The adjusting screw of a caliper is held at one end by a post on the left leg. The post has to turn with the screw as the leg swings, or the screw binds.

Take the leg's front face, at the centre of its hole, as datum.
- Leg: 2.8 ± 0.01 mm thick, hole 4.5 H7.
- Screw: M5 × 0.8, its axis 5 mm above the face and square to the hole. It enters from one side, must stop at a repeatable depth and never come loose.
- A plain ISO 7089 M3 washer (bore 3.2, outside 7, thickness 0.5 mm) is to be used behind the leg.
- Swivel: 18°, moved by a screw pull of only 4 to 6 N.
- Worst pull, with the adjuster forced: 350 N.
- 20,000 a year, for use in oil and swarf.

So light a pull can't turn a post that is clamped, so end play decides the shape. The shank is 4.47 mm across and 2.88 ± 0.02 mm long, then steps down to a 3 mm tail. The washer is riveted against that step, which leaves 0.05 to 0.11 mm free on the leg. An undercut lets the shoulder lie flat.

The post is turned from C260 brass, ductile enough to rivet, then drilled and tapped in a jig. The body is 8 mm across and 10 mm high, with the screw at mid-height. The hole is blind: the screw goes in 4.1 mm and stops where the full thread ends, held by locking compound. About 0.7 mm of wall remains behind the drill's point.

At 350 N the thread sees less than 20 MPa. The 4.07 mm neck could see 350 × 5 / 6.6 = 264 MPa if the shoulder gave no support, which is to be tested.

The model, in CadQuery:

```python
"""Anchor post."""

from math import atan2, cos, radians, sin, tan

import cadquery as cq

LEG_T = 2.8
POST_HOLE = 4.5  # reamed H7
PLAY = 0.03  # of the post's shank in its hole
END_PLAY = 0.08  # of a post along its axis, so that the riveted washer never clamps the leg
THREAD_D = 5
PITCH = 0.8
TAP_LEAD = 1.5 * PITCH  # in a blind hole the tap goes so far past the screw, and the drill past the tap
DRILL_POINT = 140
POST_D, POST_H, POST_CHAMFER = 8, 10, 0.4
CROSS_Z = POST_H / 2
SHANK_D, SHANK_L = POST_HOLE - PLAY, LEG_T + END_PLAY  # swivels in the leg; its step holds the washer off it
UNDERCUT, UNDERCUT_L = 0.2, 0.6  # at the root of the shank, so that the shoulder lies flat on the leg
TAIL_D, HEAD_D, HEAD_H = 3, 4.5, 1.2  # the tail is orbitally riveted over the washer
WASHER_T = 0.5
ANCHOR_GRIP = 4.1  # depth of the screw in the anchor post's blind hole


def slope(angle):
    return tan(radians(angle))


def post_body(tail):
    """A post standing on its shoulder; with a tail, as it is before riveting."""
    body, shank, neck, under = POST_D / 2, SHANK_D / 2, SHANK_D / 2 - UNDERCUT, SHANK_L + WASHER_T
    post = (
        cq.Workplane("XZ")
        .polyline([(0, POST_H), (0, -under - tail), (TAIL_D / 2, -under - tail), (TAIL_D / 2, -SHANK_L), (shank, -SHANK_L),
                   (shank, -UNDERCUT_L), (neck, -UNDERCUT_L / 2), (neck, 0), (body, 0), (body, POST_H)])
        .close()
        .revolve(360, (0, 0, 0), (0, 1, 0))
        .faces(">Z").edges().chamfer(POST_CHAMFER)
    )
    if not tail:
        radius = ((HEAD_D / 2) ** 2 + HEAD_H ** 2) / (2 * HEAD_H)
        half = atan2(HEAD_H, HEAD_D / 2)  # half the angle of the dome's arc
        dome = (
            cq.Workplane("XZ")
            .moveTo(0, -under - HEAD_H)
            .threePointArc((radius * sin(half), -under - HEAD_H + radius * (1 - cos(half))), (HEAD_D / 2, -under))
            .lineTo(0, -under)
            .close()
            .revolve(360, (0, 0, 0), (0, 1, 0))
        )
        post = post.union(dome)
    return post


def blind_depths(grip):
    """How deep a blind hole is tapped and drilled, if the screw goes in so far."""
    return grip + TAP_LEAD, grip + 2 * TAP_LEAD


def tapped_hole(grip):
    """A blind hole for the screw from the origin down, ending in the drill's point."""
    core, (tapped, drilled) = (THREAD_D - PITCH) / 2, blind_depths(grip)
    return (
        cq.Workplane("XZ")
        .polyline([(0, 0), (0, -drilled - core / slope(DRILL_POINT / 2)), (core, -drilled),
                   (core, -tapped), (THREAD_D / 2, -tapped), (THREAD_D / 2, 0)])
        .close()
        .revolve(360, (0, 0, 0), (0, 1, 0))
    )


tail = 0

body, hole = post_body(tail), tapped_hole(ANCHOR_GRIP)

result = body.cut(hole.rotate((0, 0, 0), (0, 1, 0), 90).translate((POST_D / 2, 0, CROSS_Z)))
```
